Some houses take a stove's flue upward and others straight back. The same part should serve both, on a seat that slopes at 45° at the back of the stove. Datum: the seat's centre, 598 mm above the floor.

- Seat: an opening 156 mm wide and 146 mm along the slope, with M6 threads 102 mm to either side of the centre.
- Seal: 6.35 mm rope, to be squeezed to 4 mm and no further.
- Pipe: 152 mm (6 in), crimped end inside, held by two screws.
- The stove's top plate ends 62 mm forward of the datum, between 96 and 139 mm above it. An upright pipe must clear it.
- With a rear exit, the pipe's centre may be at most 700 mm above the floor.
- The pipe rests 150 N on the part.
- Hot flue gas inside; visible from the room; 3,000 a year.

A half turn on a 45° seat changes a vertical neck into a horizontal one, so one grey iron casting does both jobs. It is sand cast on its side round a core, then drilled and painted.

The neck is 168 mm outside and 155 inside, which takes the crimped pipe, with a 4.5 mm screw hole at each side. I set its axis 37 mm behind the seat's centre. Straight above the centre, the neck would run 22 mm into the top plate; here it clears it by 15. Turned round, the same 37 mm puts the rear exit at 598 + 37 = 635 mm.

The body runs from the rectangular throat to the round neck in walls of about 6.5 mm. The flange is 226 × 206 mm. Six pads, 4 mm high, stand under it: the two with bolts set the rope's squeeze, and the four at the corners keep the collar from rocking.

The part in FreeCAD (millimetres):

```python
"""Flue collar. Takes the crimped end of a 152 mm (6 in) stove pipe and its two screws.

Drawn in place with the neck upright. The origin lies on the floor under the middle of the stove, Y points to the rear and Z up;
the seat's centre, the brief's datum, is at (0, 267, 598)."""

import FreeCAD as App
import Part
from FreeCAD import Vector
from math import radians, sqrt, tan

WEB = 6
DRAFT = 1.5
SEAT_Y, SEAT_Z, FLUE_Y, FLUE_Z, FLUE_BORE, FLUE_D, NECK_Z, FLUE_BOLT_X = 267, 598, 304, 738, 155, 168, 698, 102
FLANGE_L, FLANGE_W, FLANGE_T, THROAT_L, THROAT_W, SEAT_GASKET = 226, 206, 9, 156, 146, 4
RIGHT = Vector(1, 0, 0)
SEAT = App.Placement(Vector(0, SEAT_Y, SEAT_Z), App.Rotation(RIGHT, -45))
UNDERSIDE = App.Placement(SEAT.multVec(Vector(0, 0, SEAT_GASKET)), SEAT.Rotation)


def mirrored(half):
    """A closed outline from the points of its right half."""
    return [*half, *[(-x, y) for x, y in reversed(half)], half[0]]


def hanging_boss(d, height):
    """A round boss, d across at its free end, drafted and blended into the wall above it."""
    root = d / 2 + height * tan(radians(DRAFT))
    boss = Part.makeCone(d / 2, root, height, Vector(0, 0, -height))
    boss = boss.fuse(Part.makeCylinder(root + 3.5, 1))
    edges = [e for e in boss.Edges if isinstance(e.Curve, Part.Circle) and abs(e.Curve.Radius - root) < 1e-4]
    return boss.makeFillet(2.5, edges)


FLUE_BOLTS = [(s * FLUE_BOLT_X, 0) for s in (-1, 1)]


def bowed_square(plane, corner, middle):
    (x, y), (a, b) = corner, middle
    outline = [(-x, -y), (0, -b), (x, -y), (a, 0), (x, y), (0, b), (-x, y), (-a, 0), (-x, -y)]
    points = [plane.multVec(Vector(u, v, 0)) for u, v in outline]
    return Part.Wire([Part.Arc(*points[i:i + 3]).toShape() for i in (0, 2, 4, 6)])


def funnel(inset):
    """From the square throat on the seat up into the round neck, where its corners run out in points."""
    half, wide, r = THROAT_L / 2 + WEB - inset, THROAT_W / 2 + WEB - inset, FLUE_D / 2 - inset
    neck = App.Placement(Vector(0, FLUE_Y, NECK_Z), App.Rotation())
    top = App.Placement(Vector(0, FLUE_Y + 3, FLUE_Z - 4), App.Rotation())
    throat = Part.makeLoft(
        [
            bowed_square(UNDERSIDE, (half - 2, wide - 4), (half + 2, wide + 4)),
            bowed_square(neck, [(r + 8) / sqrt(2)] * 2, [r + 0.5] * 2),
            bowed_square(top, [(r - 3) / sqrt(2)] * 2, [r - 11] * 2),
        ],
        True,
        True,
    )
    pipe = Part.makeCylinder(r, FLUE_Z - NECK_Z - 1, Vector(0, FLUE_Y, NECK_Z + 1))
    return throat.fuse(pipe)


FLANGE_RIM = FLANGE_T - 2

profile = mirrored([(FLANGE_L / 2, 0), (FLANGE_L / 2, FLANGE_RIM), (1, FLANGE_T)])
flange = Part.Face(Part.makePolygon([Vector(x, -FLANGE_W / 2, z) for x, z in profile])).extrude(Vector(0, FLANGE_W, 0))
flange.Placement = UNDERSIDE

# the bolts clamp these pads, which set the rope's squeeze; those at the corners keep the collar from rocking
pads = []
for x in (-FLUE_BOLT_X, FLUE_BOLT_X):
    for row in (-1, 0, 1):
        pad = hanging_boss(14, SEAT_GASKET)
        pad.Placement = UNDERSIDE.multiply(App.Placement(Vector(x, row * (FLANGE_W / 2 - 13), 0), App.Rotation()))
        pads.append(pad)

bolt_holes = [
    Part.makeCylinder(
        6.6 / 2,
        SEAT_GASKET + FLANGE_T + 2,
        SEAT.multVec(Vector(x, y, -2)),
        SEAT.Rotation.multVec(Vector(0, 0, 1)),
    )
    for x, y in FLUE_BOLTS
]
screw_holes = Part.makeCylinder(4.5 / 2, FLUE_D + 10, Vector(-FLUE_D / 2 - 5, FLUE_Y, FLUE_Z - 8), RIGHT)

collar = flange.multiFuse(pads).fuse(funnel(0))
collar = collar.cut(funnel((FLUE_D - FLUE_BORE) / 2))
for hole in [*bolt_holes, screw_holes]:
    collar = collar.cut(hole)

result = collar.removeSplitter()
Part.show(result)
```
